An upright wall closes the hollow space beside a vehicle's leg beam, near the leg's end, and carries what is mounted there. Measured outward from the beam's outer face and up from the floor: the beam spans heights 87 to 287 mm, and carries the wall. A sheet cover passes over the wall, its underside at 284 mm out to 213 mm and then falling to about 263 mm at 298 mm, where its side hangs, down to about 70 mm. The cover's end flap is held to the wall by two M6 screws, at 28 and 98 mm out, 255 mm high. A 10 mm deck, 153 to 268 mm out and 252 to 262 mm high, is welded to the same face and carries a few kilograms of lamps and sensors, with knocks. Cables pass through a grommet for a 24 mm hole at 145 mm out, 236 mm high. Indoor use; 24 a year.

The wall is a bracket as much as a lid, because the deck hangs from its face and only one edge of the wall is welded to the beam. I cut it from 20 mm S235 plate. That is more than the screws need, but it gives a stiff root to the deck and lets both M6 threads be tapped straight through, without nuts that nobody could reach behind the closed cover.

The outline follows the cover from inside. Its top is at 281 mm, 3 mm under the sheet, and slopes down from 207 mm out. It ends at 292 mm, 6 mm short of the cover's side, with a 14 mm radius at the upper corner. So the cover rests on its screws and not on a cut edge.

Laser cutting makes the outline and the cable hole. The threads are drilled and tapped in a jig, and the wall is painted with the welded chassis.

The model, in CadQuery:

```python
"""Tip wall, drawn flat.

x is measured from the vehicle's middle, so the beam's outer face is at x = 467; y is the height above the floor, and z runs through the plate.
"""

import cadquery as cq

BASE_X = 765
BASE_UNDER = 66
WAY_D = 24
BEAM = 200
BEAM_X = 367
BEAM_OUT = BEAM_X + BEAM / 2
SHELL_T = 6
BULKHEAD_T = 20
COVER_T = 3
COVER_TOP = 287
COVER_CREASE = 680
COVER_END_SCREWS = (495, 565)
COVER_END_Z = 255
LEG_CABLE = (612, 236)


def bulkhead_blank(top):
    outer = BASE_X - SHELL_T
    return (
        cq.Workplane("XY")
        .polyline([(BEAM_OUT, BASE_UNDER + 4), (outer, BASE_UNDER + 4), (outer, top - 21), (COVER_CREASE - 6, top), (BEAM_OUT, top)])
        .close()
        .extrude(BULKHEAD_T)
        .edges("|Z")
        .edges(cq.selectors.NearestToPointSelector((outer, top - 21, BULKHEAD_T / 2)))
        .fillet(14)
        .faces(">Z")
        .workplane(origin=(0, 0, 0))
        .pushPoints([LEG_CABLE])
        .hole(WAY_D)
    )


def make_tip_wall():
    return (
        bulkhead_blank(COVER_TOP - 2 * COVER_T)
        .faces(">Z")
        .workplane(origin=(0, 0, 0))
        .pushPoints([(x, COVER_END_Z) for x in COVER_END_SCREWS])
        .hole(6)
    )


result = make_tip_wall()
```
